Air at up to 0.7 MPa fills the gear room of a small gripper and must not reach the shaft's ball bearings. This part closes the gap round the shaft. Distances are from the bearing's face toward the gear.

- Housing bore Ø17 H7, in which the part stands still. It goes in by hand.
- Shaft Ø11, ground, swinging through 93° sixty times a minute each way.
- Gear teeth, larger than the shaft, end 3.2 mm away and turn.
- Bearing: the outer ring stands still and reaches from Ø14.8 to Ø17. The inner ring, up to Ø11.6, turns and must not be touched. The shield between them is sunk 0.3 mm below the bearing's face.
- Seal drag takes grip force away, so it must stay low.
- Greased, indoors. Four to a gripper, 6,000 a year.

Both leaks, at the shaft and at the housing, have to be sealed within 3.2 mm. Two O-ring grooves one behind the other would not fit, so they lie in one plane, one inside the other, with 1.35 mm of metal between them. The cover is 3 mm wide, which leaves 0.2 mm to the teeth.

The inner ring, 11 × 1, is squeezed 15% for low drag. The outer, 15 × 1, does not move and is squeezed 20%.

Air pushes the cover against the bearing with 0.7 × 132 mm² = 92 N. A relief, Ø14 and 0.25 mm deep, makes it bear on the outer ring only.

Brass C360 cuts cleanly and does not rust. Bore, outside and both grooves are turned in one chucking, so they run true to each other.

The part in CadQuery (millimetres):

```python
"""Seal cover. Its face at z = COVER_W bears on the bearing."""

import cadquery as cq

LEAD_IN = 0.3
COVER_D, COVER_BORE, COVER_W = 16.95, 11.2, 3
COVER_GROOVE_W, COVER_OUTER_ROOT_D, COVER_INNER_ROOT_D = 1.3, 15.4, 12.7
COVER_RELIEF_D, COVER_RELIEF = 14, 0.25  # it bears on the outer ring only

groove_z = (COVER_W - COVER_GROOVE_W) / 2
outer_groove = (
    cq.Workplane("XY", origin=(0, 0, groove_z))
    .circle(COVER_D)
    .circle(COVER_OUTER_ROOT_D / 2)
    .extrude(COVER_GROOVE_W)
)
inner_groove = (
    cq.Workplane("XY", origin=(0, 0, groove_z))
    .circle(COVER_INNER_ROOT_D / 2)
    .extrude(COVER_GROOVE_W)
)
cover = (
    cq.Workplane("XY")
    .circle(COVER_D / 2)
    .circle(COVER_BORE / 2)
    .extrude(COVER_W)
    .faces(">Z")
    .workplane()
    .hole(COVER_RELIEF_D, COVER_RELIEF)
    .faces("<Z")
    .edges()
    .chamfer(LEAD_IN)
    .cut(outer_groove)
    .cut(inner_groove)
)

result = cover
```
